Each wheel axle of a small rover runs in two 6004-2RS bearings (20 x 42 x 12, inner ring 27 outside, sealed on both sides), held on two parallel sheet walls. One housing design must serve both walls.

Requirements, measured from the wall's face:
- The bearing's free face stands 18 mm off the wall, and the bearing goes in from that side.
- Both walls are 3 mm thick, with three M5 threads on a 61 mm circle. The outer wall's hole is 46.2 mm and sets the axle's place. The inner wall's is 47 mm, because welding may leave the walls slightly out of line.
- Load: 880 N radial. Thrust on the bearing acts toward the wall.
- On the inner wall another plate may come within 36.9 mm of the axis.
- Splashed with mud on the outer wall.

Quantity: 96 a year.

A round part with a bearing seat is lathe work, and 6061-T6 keeps it light and free of rust. The seat is 41.98 mm for a light press and 12 mm deep, so the bearing ends flush at 18 mm. Behind it the bore narrows to 36 mm. That leaves a 3 mm shoulder for the outer ring to take the thrust, well clear of the 27 mm inner ring.

A 46 mm spigot, 2.5 mm long, enters the wall. In the 46.2 mm hole it sets the axle's position. In the 47 mm hole it can shift by 0.5 mm. The three screw holes are 5.8 mm, so they allow 0.4 mm of that. The inner housing finds its place on the axle before it is tightened.

The flange is 72 mm across and 6 mm thick, inside the 36.9 mm radius. The body is 50 mm, which leaves a 4 mm wall round the bearing and 1.25 mm beside an 8.5 mm screw head.

CAD program (CadQuery, mm):

```python
"""Bearing housing."""

import cadquery as cq

BEARING_D = 42
BEARING_W = 12
BEARING_PRESS = 0.02
HOUSING_D, HOUSING_FLANGE, HOUSING_BODY_D, HOUSING_L, HOUSING_PILOT, HOUSING_THROAT = 72, 6, 50, 18, 2.5, 36
HOUSING_PILOT_D = 46
HOUSING_PCD = 61
HOUSING_SCREWS = 3
HOUSING_HOLE = 5.8


def turned(corners):
    """Half the section (radius, z) of a round piece, standing in the XZ plane."""
    return cq.Workplane("XZ").polyline(corners).close()


pilot, body, flange, seat, throat = HOUSING_PILOT_D / 2, HOUSING_BODY_D / 2, HOUSING_D / 2, (BEARING_D - BEARING_PRESS) / 2, HOUSING_THROAT / 2
section = turned([(throat, -HOUSING_PILOT), (pilot - 0.5, -HOUSING_PILOT), (pilot, 0.5 - HOUSING_PILOT), (pilot, 0), (flange, 0), (flange, HOUSING_FLANGE - 0.5), (flange - 0.5, HOUSING_FLANGE), (body, HOUSING_FLANGE), (body, HOUSING_L - 0.5), (body - 0.5, HOUSING_L), (seat + 0.5, HOUSING_L), (seat, HOUSING_L - 0.5), (seat, HOUSING_L - BEARING_W), (throat, HOUSING_L - BEARING_W)])
housing = (
    section.revolve(360, (0, 0, 0), (0, 1, 0))  # the seat takes a 6004 bearing, N7
    .copyWorkplane(cq.Workplane("XY", origin=(0, 0, HOUSING_FLANGE)))
    .polarArray(HOUSING_PCD / 2, 0, 360, HOUSING_SCREWS)
    .hole(HOUSING_HOLE)
)

result = housing
```
